- The pressure tube of a small hydraulic cylinder with 13.5 mm of stroke. A grab has five; 1,500 a year.
- Positions count along the axis from the cylinder's hanging pin.
- Cap: a spigot for a 7 mm bore, with its shoulder at 9 mm; joined for good.
- Piston: 7 mm, with a 1 mm O-ring that stands 7.4 mm across before it enters. The ring travels as far as 30.3 mm, and the piston is put in from the far end.
- Gland: screws over the barrel, must seat square at 27.5 mm and can be taken off. Inside it is 9.2 mm, with M9 × 0.5 from 30.1 to 32.8 mm and a floor at 33.7 mm. An O-ring of 7.5 × 0.8 mm seals it.
- Oil at up to 60 bar, pushing the gland off with up to 341 N.
- Outdoors, wet and sandy.

Seal bore, thread and gland seat must share one axis, or the rod binds. So I cut them in one holding, from thick stainless 304 tube, which also welds to the cap.

The outside is 10 mm, a 1.5 mm wall round the 7 mm bore. At 27.5 mm a shoulder stops the gland, and a 9.17 mm collar centres it, so the thread only has to pull. Between collar and thread, an 8 mm groove holds the O-ring. The gap of 0.6 mm squeezes its 0.8 mm cord by 25%.

The groove is the weakest place, with 0.5 mm of wall. At 60 bar it sees 6 × 3.5 / 0.5 = 42 MPa round the tube and at most 341 N / 11.8 mm² = 29 MPa along it from the oil. Tightening the gland against its shoulder stretches the groove too: 1 N m pulls with about 1,000 / (0.2 × 9) = 556 N. Together that is at most 897 N / 11.8 mm² = 76 MPa, and 304 yields at about 205 MPa. So the gland is tightened to 1 N m and no harder.

The end at 33.3 mm stops 0.4 mm short of the gland's floor. Its mouth opens to 7.6 mm over 0.9 mm, so the piston's ring slides in without being cut.

The model, in CadQuery:

```python
"""Barrel. The collar centres the gland, which seats on the shoulder behind it. The seal lies in a groove between collar and thread."""

import cadquery as cq

PLAY = 0.03  # off every shaft that runs in a reamed hole
LEAD = 0.3  # lead-in chamfer
RELIEF = 0.9  # groove between a thread and its shoulder
BORE = 7
BARREL_D = 10
BARREL_START = 9
GLAND_START = 27.5
GLAND_THREAD = 9
GLAND_FLOOR = 33.7
GLAND_SEAT_D = 9.2
BARREL_COLLAR, BARREL_END, BARREL_NOSE_D, BARREL_MOUTH = 1.5, 33.3, 8.3, (7.6, 0.9)  # the mouth leads the piston's seal in
END_GROOVE_D = 8
END_GROOVE = 1.1


def half_section(points):
    """The half section of a turned piece, from (diameter, z) points."""
    return cq.Workplane("XZ").polyline([(d / 2, z) for d, z in points]).close()


COLLAR_END = GLAND_START + BARREL_COLLAR
THREAD_START, THREAD_END = COLLAR_END + END_GROOVE, GLAND_FLOOR - RELIEF

collar, (mouth_d, mouth) = GLAND_SEAT_D - PLAY, BARREL_MOUTH
barrel = half_section([(BORE, BARREL_START), (BARREL_D - 2 * LEAD, BARREL_START), (BARREL_D, BARREL_START + LEAD),
                       (BARREL_D, GLAND_START), (collar, GLAND_START), (collar, COLLAR_END), (END_GROOVE_D, COLLAR_END),
                       (END_GROOVE_D, THREAD_START), (GLAND_THREAD, THREAD_START), (GLAND_THREAD, THREAD_END),
                       (BARREL_NOSE_D, BARREL_END), (mouth_d, BARREL_END), (BORE, BARREL_END - mouth)]
                      ).revolve(360, (0, 0, 0), (0, 1, 0))

result = barrel
```
